- Stops the piston of a 50 mm air cylinder, one at each end of its stroke. 10,000 a year.
- It sits on the piston's flat face, round a hub 1.5 mm high. The hub's rim is 27.2 mm across, over a neck of 26 mm that is 0.8 mm wide, next to the face.
- At the end of the stroke the opposite cover is 4 mm from that face. The cover is flat out to at least 43 mm.
- Each stop: 1.6 J, while air and weight push on with 2.2 kN.
- The hub must never hit the cover.
- The cylinder stands rod up, and its 20 mm rod runs through the upper stop.
- From rest against the lower cover, air at 0.5 MPa must start a load of 510 N and about 100 N of seal drag. From the upper cover the load helps, and only the drag resists.
- Fitted by hand, without glue. -10 to 60 °C.

Starting is the less obvious need. A plain ring of 42 mm pressed on the cover would leave air only the rim of the piston: 578 mm² x 0.5 MPa = 289 N, too little for 510 N. So four notches, 4 mm wide and 1 mm deep, cross the free face and let air into the 28 mm middle as well. Middle and notches add 728 mm², which makes 653 N against 610 N. At the upper end the rod takes away 314 mm², which leaves 496 N, ample against the drag alone.

For the stop itself I choose TPU, 42 x 28 mm and 4 mm high, so it stands 2.5 mm above the hub. I estimate 4.8 kN/mm, which means it gives 1.4 mm and peaks at 6.7 kN. That leaves 1.1 mm before metal meets metal. Starting, stiffness and life need a test.

A lip 0.7 mm thick with a 26 mm bore snaps over the hub's rim into its neck. The ring is injection moulded, parted at its seat, so lip and notches come straight out of the tool.

CAD program (CadQuery, mm):

```python
"""Bumper. Seat on z = 0; its thin inner lip lies in the neck of the piston's hub."""

import cadquery as cq

HUB_D = 26
BUMPER_OD, BUMPER_ID, BUMPER_T, BUMPER_LIP_T = 42, 28, 4, 0.7  # they stand 2.5 proud of the hubs
NOTCH_W, NOTCH_DEPTH, NOTCHES = 4, 1, 4  # air reaches the piston's middle

bumper = (
    cq.Workplane("XY")
    .circle(BUMPER_OD / 2)
    .extrude(BUMPER_T)
    .faces(">Z")
    .workplane()
    .cboreHole(HUB_D, BUMPER_ID, BUMPER_T - BUMPER_LIP_T)
    .faces(">Z")
    .workplane()
    .polarArray((BUMPER_OD + BUMPER_ID) / 4, 45, 360, NOTCHES)
    .rect(BUMPER_OD - BUMPER_ID, NOTCH_W)
    .cutBlind(-NOTCH_DEPTH)
)

result = bumper
```
